A brand name has to be readable from above on a steering servo that gets splashed and wiped; 12,000 a year. The flat top, measured from the body's middle, is 20 mm wide and ends at one side in a chevron with its point at x −17.4 and arms leaning 29° from square across; at the other side an angle mark begins at x 0.8. The case can be given a shallow recess to suit.

Wiping and splashes rule out paper, so this is self-adhesive PET film, cut on a steel-rule die.

Its outline has five sides. The point lies at x −14.8 before rounding, and its two edges lean 29° like the chevron, which leaves an even border of about 2.3 mm. The square end stops at x 0.5, short of the angle mark even with a little play for a recess.

It measures about 15.2 × 15.1 mm and sits off centre, from y −9.5 to 5.6. The corners are rounded to 1 mm so that a wiping cloth doesn't lift them. At 0.2 mm thick it can lie flush in a shallow recess.

The part in OpenSCAD (millimetres):

```openscad
// Label.

$fn = 96;

chevron_angle = 29;
label_tip = -14.8;
label_end = 0.5;
label_near = -9.5;
label_far = 5.6;
label_r = 1.0;
label_t = 0.2;

module label_corners() {
    slope = tan(chevron_angle);
    polygon([
        [label_tip, 0],
        [label_tip - label_near * slope, label_near],
        [label_end, label_near],
        [label_end, label_far],
        [label_tip + label_far * slope, label_far]
    ]);
}

module label_outline() {
    offset(r = label_r)
        offset(delta = -label_r)
            label_corners();
}

linear_extrude(height = label_t)
    label_outline();
```
